Near each end of its travel, a gantry moving at 80 m/min must be seen by an inductive safety switch that it carries along the back of a fixed steel bed beam. The switch's face passes 46 mm behind the beam's rear face and wants a gap of about 3 mm; it must see its target for the last 150 mm of travel and for 56 mm beyond, where a shock absorber is still stopping the gantry. A second switch runs 32 mm above or below, where it sees a longer target of its own, and must not respond to this one; chips and oil mist are about, and 50 targets are needed a year.

An inductive switch needs only a plain steel edge at the right distance, so this is a flat bar of S355, laser cut from 10 plate and welded edge-on to the beam. Screws could work loose, and a lost target would hide the end of travel.

It stands 43 out from the beam, which leaves the 3 mm gap. Its length is 210: 150 for the slow-down stretch and 60 past the end, 4 more than the absorber needs. With 10 of thickness, its nearer face stays 27 from the second switch's line. There are no holes or bends, so the same piece serves both ends of the bed.

CAD program (FreeCAD, mm):

```python
"""Limit flag. y is measured from the middle of the chip belt, which runs between the bed's two beams: the beam's rear face, to which the flag is welded, is at y = 315."""

import FreeCAD as App
import Part
from FreeCAD import Vector

GUIDE_30_TOP = 45
BELT_GAP = 135
REAR_BEAM = (BELT_GAP, 315)
SEAT = (50, 15)
BLOCK_FACE, BLOCK_LEDGE = REAR_BEAM[1] + SEAT[1] + GUIDE_30_TOP, 2
SLIDE_Y = BLOCK_FACE - BLOCK_LEDGE
CAM = 10
SLOW_DOWN = 150
CAM_OVER = 60
LIMIT_SCREWS_GRIP = 12

length = SLOW_DOWN + CAM_OVER
width = SLIDE_Y - LIMIT_SCREWS_GRIP - 3 - REAR_BEAM[1]

bar = Part.makeBox(length, width, CAM, Vector(-length / 2, REAR_BEAM[1], -CAM / 2))

result = bar
Part.show(result)
```
